Please design the palm-side cover of a prosthetic hand, 200 a year. Datum: wrist plate's rear face; x to the fingers, y to the back, z to the thumb.

- The hand's outline is an oval 57 × 44.6 mm at x = 2.5, growing to 83 mm wide at the knuckles. The wrist plate's step, 1.75 mm inside that outline, reaches x = 6.
- The back cover meets yours at y = -1.8 at the wrist, 3.4 at x = 63.5, and -0.7 from x = 67.5.
- M2 threads in the metal frame, (x, z): (11.5, -20.8) at y = -10; (57.4, -27) and (59.5, 27) at y = -6.8. An M2 screw also passes through at (58.3, 0.7), y = -6.8.
- Finger screws with 3 mm heads stand 11.8 mm behind the knuckle axes, which lie at (x, z) = (90.3, 28.2), (93.2, 7.9), (87.4, -11.9) and (83.2, -32). There are two to a finger, 3.9 mm to each side of its middle line. From index to little, the fingers splay 1.5° toward the thumb, then 2.5, 6.5 and 10.5° away from it, and their screws lean 6, 2, 2 and 6° toward the hand's middle as they come out. The screws must come out with the cover on.
- The thumb's rubber boot is glued on round a ring from x = 3 to 48, z = -9 to 35. At the wrist, from about z = 1 to 25, it is glued to the wrist plate's rim instead.
- Hold a 1.5 mm lead at (43.5, -11.4, 18).

The palm may be pushed with 500 N. Sweat and dust.

The shape is free-form with posts and a clip inside, and 200 a year pays for no injection tool, so it is powder-printed in PA12.

The wall is 1.6 mm, which leaves 0.15 mm to the wrist plate's step at x = 2.5. But on the palm side the skin draws in toward the fingers while the step runs straight on, so an even wall would cut about 0.3 mm into the step beside the thumb opening. The inside is therefore cut straight forward from the outline at x = 2.5, 1.6 mm under the skin, to x = 6.2; that keeps the 0.15 mm along the whole step, and leaves a wall of about 1.2 mm there. Four 6 mm posts stand on the frame's faces. Each has a 2.2 mm hole, a 1 mm floor under the screw head and a 4.1 mm counterbore, so the heads lie sunk, except the middle one, which ends about flush with the skin. A push in the middle of the palm comes down on the post at (58.3, 0.7): at worst it carries all 500 N on a ring of 15 mm², about 33 MPa, of the 45 or so that printed PA12 bears.

Between its sides the front edge ends 13.5 mm behind the knuckle axes. The finger screws' heads reach 13.3 mm, so they come out past it. The front wall is 1.3 mm.

The thumb opening follows the boot's ring and leaves skin around it for the glue, except at the wrist, where it runs out through the rear edge from about z = 1 to 25 and the boot is glued to the wrist plate. The lead's clip is 2.4 mm high, with a 1.5 mm bore and a 1.2 mm mouth, so the lead snaps in.

The model, in build123d:

```python
"""Palm cover."""

import functools
from collections import namedtuple
from build123d import *

Finger = namedtuple("Finger", "knuckle splay roll flexion size")
FINGERS = {
    "index": Finger((90.3, 1.4, 28.2), 1.5, 6, 30, "long"),
    "middle": Finger((93.2, 7, 7.9), -2.5, 2, 2, "long"),
    "ring": Finger((87.4, 6, -11.9), -6.5, -2, 2, "long"),
    "little": Finger((83.2, 0, -32), -10.5, -6, 2, "short"),
}
FOOT_HALF = 6.5
SEAT_Y = -3
BOOT_OPENING, BOOT_OPENING_Y = [(2, 1.2), (6, -3.2), (12, -7.2), (28, -6.2), (40.5, -3), (45.5, 10), (47.5, 24), (36, 33), (18, 32), (8, 29), (2, 25)], -9.8  # x, z
PLATE_T = 2.5
COVER_WALL = 1.6
FRONT_WALL = 1.3
STEP_ROOM_END = 6.2  # x; the wrist plate's step ends 0.2 before it
WRIST_QUARTER = [(0, 22.3), (10.8, 20.9), (20, 16.5), (26.2, 9.3)]
WRIST_HALF = [*WRIST_QUARTER, (28.5, 0), *[(z, -y) for z, y in WRIST_QUARTER[:0:-1]]]
PALM_ROWS = {
    PLATE_T: [*WRIST_HALF, *[(-z, -y) for z, y in WRIST_HALF]],
    28: [(0, 22), (13, 20.3), (23.6, 15.2), (31.4, 7.2), (35.2, -2.6), (32.7, -10.4), (24.5, -15), (13, -17), (0, -17.2), (-13, -17.2), (-24.6, -15.2), (-32, -9.2), (-33.6, 0), (-30.8, 9.8), (-23.7, 16.5), (-12.5, 20.7)],
    55: [(0, 21), (14, 19.6), (26, 15.4), (34.8, 9.7), (37.4, 0), (35.4, -7.5), (27, -10.6), (14, -10.2), (0, -10.3), (-14, -11.1), (-27.5, -11.6), (-36.4, -8), (-38.4, 1), (-35.2, 10.4), (-26.7, 15.5), (-14, 19.4)],
    86: [(0, 20.4), (14.5, 19.7), (28, 15.4), (37.7, 12.2), (39.6, 1.5), (37.4, -6.6), (28, -9.4), (14.5, -9.3), (0, -9.3), (-15, -9.5), (-30.6, -10), (-41, -7.4), (-43.4, 1), (-40.4, 10.4), (-31, 14), (-15, 18.5)],
}
SEAM, SEAM_ROUND = [(0, -1.8), (63.5, 3.4), (67.5, -0.7), (90, -0.7)], 4
PALM_SIDE = -10.6
PALM_EDGE = -13.5
EDGE_ROUND = 1.2
CHASSIS_LOW = -6.8
PALM_SCREWS = [(11.5, -10, -20.8), (57.4, CHASSIS_LOW, -27), (59.5, CHASSIS_LOW, 27)]  # x, y of the chassis there, z
TIE_SCREW = (58.3, 0.7)  # x, z; it goes on through the frame to the back cover
LEAD_D = 1.5
CLIP_AT = (43.5, -11.4, 18)
CLIP_D = 4.2
CLIP_H = 2.4
CLIP_ROOT = 48.1
CLEAR = {1.6: 1.8, 2: 2.2, 3: 3.4}


def palm_outline(x, wall=0, at_x=None):
    """The palm's section at x, or what lies wall under it."""
    line = Edge.make_spline([Vector(x if at_x is None else at_x, y, z) for z, y in PALM_ROWS[x]], periodic=True, parameters=list(range(17)))
    if wall:
        curve = line.geom_adaptor()
        spots = [(Vector(curve.Value(k / 2)), Vector(curve.DN(k / 2, 1)).normalized()) for k in range(32)]
        line = Edge.make_spline([p + Vector(0, -t.Z, t.Y) * wall for p, t in spots], periodic=True, parameters=list(range(33)))
    return Wire([line])


@functools.cache
def palm_skin(wall=0):
    return Solid.make_loft([palm_outline(x, wall, x - 0.5 if wall and x == PLATE_T else x) for x in PALM_ROWS])


def polygon(points, plane=Plane.XY):
    """A flat outline whose face looks along the plane's z."""
    turning = sum(a[0] * b[1] - a[1] * b[0] for a, b in zip(points, [*points[1:], points[0]]))
    return plane * Face(Wire.make_polygon([(*p, 0) for p in (points if turning > 0 else points[::-1])]))


def rectangle(x0, x1, y0, y1, plane=Plane.XY):
    return polygon([(x0, y0), (x1, y0), (x1, y1), (x0, y1)], plane)


def circle(d, centre=(0, 0), plane=Plane.XY):
    return plane * Face(Wire.make_circle(d / 2, Plane(origin=(*centre, 0))))


def half_section(points, plane=Plane.XY):
    """The section of a turned shape from (diameter, height) points, about the plane's z."""
    return polygon([(d / 2, z) for d, z in points], Plane(origin=plane.origin, x_dir=plane.x_dir, z_dir=-plane.y_dir))


def turn(points, plane=Plane.XY, mode=Mode.ADD):
    revolve(half_section(points, plane), Axis(plane.origin, plane.z_dir), mode=mode)


def plan(y, place=Location()):
    """The plane at height y on which a sketch reads (x, z); it looks toward the palm."""
    return Plane(place * Plane.XZ.offset(-y).location)


def knuckle_place(name):
    return Pos(*FINGERS[name].knuckle) * Rot(0, -FINGERS[name].splay, 0) * Rot(FINGERS[name].roll, 0, 0)


def on_plan(name, x, z):
    """(x, z) in the hand's frame of a point in the plane of a finger's seat."""
    p = (knuckle_place(name) * Pos(x, SEAT_Y, z)).position
    return p.X, p.Z


NEIGHBOURS = list(zip(FINGERS, list(FINGERS)[1:]))


def raised(outline, low, high, mode=Mode.ADD, place=Location()):
    """A prism between two heights, y = low and y = high, added or cut away."""
    extrude(polygon(outline, plan(high, place)) if isinstance(outline, list) else plan(high, place) * outline, amount=high - low, mode=mode)


def knuckle_line(edge, wall=0, sides=None):
    """All that lies beyond a cover's front edge, which steps from knuckle to knuckle; with wall, beyond the inside of its front wall."""
    flank = lambda name, side: [on_plan(name, x - wall, side * z) for x, z in ([(edge, FOOT_HALF), (sides, FOOT_HALF + 4), (sides, 20)] if sides else [(edge, 20)])]
    steps = []
    for a, b in NEIGHBOURS:
        ahead = FINGERS[a].knuckle[0] > FINGERS[b].knuckle[0]
        steps += [on_plan(a, edge - wall, wall - 7.6 if ahead else -10.2 - wall), on_plan(b, edge - wall, 10.2 + wall if ahead else 7.6 - wall)]
    with BuildSketch() as beyond:
        add(polygon([*flank("index", 1)[::-1], *steps, *flank("little", -1), (100, -55), (100, 50)]))
        if not wall:
            fillet([beyond.vertices().sort_by_distance((*p, 0))[0] for p in steps], EDGE_ROUND)
    return beyond.sketch.face()


def side_of_seam(side):
    """All that lies on the back's side (1) or the palm's side (-1) of the seam."""
    with BuildSketch() as half:
        add(polygon([*[(x, y - side * 0.05) for x, y in SEAM], (SEAM[-1][0], side * 40), (SEAM[0][0], side * 40)]))
        fillet([half.vertices().sort_by_distance((*p, 0))[0] for p in SEAM[1:-1]], SEAM_ROUND)
    return half.sketch.face()


def cover_room(edge, bosses, sides=None):
    """The inside of the covers, less the bosses and the front wall."""
    with BuildPart() as room:
        add(palm_skin(COVER_WALL))
        raised(knuckle_line(edge, FRONT_WALL, sides), -30, 30, Mode.SUBTRACT)
        add(bosses, mode=Mode.SUBTRACT)
    return room.part


@functools.cache
def make_palm_cover():
    floor = 1
    posts = [*PALM_SCREWS, (TIE_SCREW[0], CHASSIS_LOW, TIE_SCREW[1])]
    with BuildPart() as bosses:
        for x, y, z in posts:
            raised(circle(6, (x, z)), -25, y)
    with BuildPart() as cover:
        add(palm_skin())
        raised(knuckle_line(PALM_EDGE, sides=PALM_SIDE), -30, 30, Mode.SUBTRACT)
        extrude(side_of_seam(1), amount=50, both=True, mode=Mode.SUBTRACT)
        add(cover_room(PALM_EDGE, bosses.part, PALM_SIDE), mode=Mode.SUBTRACT)
        # the wrist plate's step runs straight on where the skin draws in, so its room does too
        extrude(Face(palm_outline(PLATE_T, COVER_WALL, 0)), amount=STEP_ROOM_END, dir=(1, 0, 0), mode=Mode.SUBTRACT)
        raised([on_plan("index", 0, 7.2), on_plan("index", -25, 7.2), on_plan("little", -25, -7.2), on_plan("little", 0, -7.2), (95, 0)], CHASSIS_LOW - 0.15, 10, Mode.SUBTRACT)
        with BuildSketch(plan(BOOT_OPENING_Y)):
            with BuildLine():
                Spline(*BOOT_OPENING)
                Line(BOOT_OPENING[-1], BOOT_OPENING[0])
            make_face()
        extrude(amount=20, mode=Mode.SUBTRACT)
        x, y, z = CLIP_AT
        with BuildSketch(plan(y + CLIP_H / 2)):
            add(circle(CLIP_D, (x, z)))
            add(rectangle(x, CLIP_ROOT, z - CLIP_D / 2, z + CLIP_D / 2))
            add(circle(LEAD_D, (x, z)), mode=Mode.SUBTRACT)
            add(rectangle(x - 0.4 * LEAD_D, x + 0.4 * LEAD_D, z, z + CLIP_D), mode=Mode.SUBTRACT)
        extrude(amount=CLIP_H)
        for x, y, z in posts:
            turn([(0, -1), (CLEAR[2], -1), (CLEAR[2], floor), (4.1, floor), (4.1, 12), (0, 12)], plan(y, Pos(x, 0, z)), Mode.SUBTRACT)
    return cover.part


result = make_palm_cover()
```
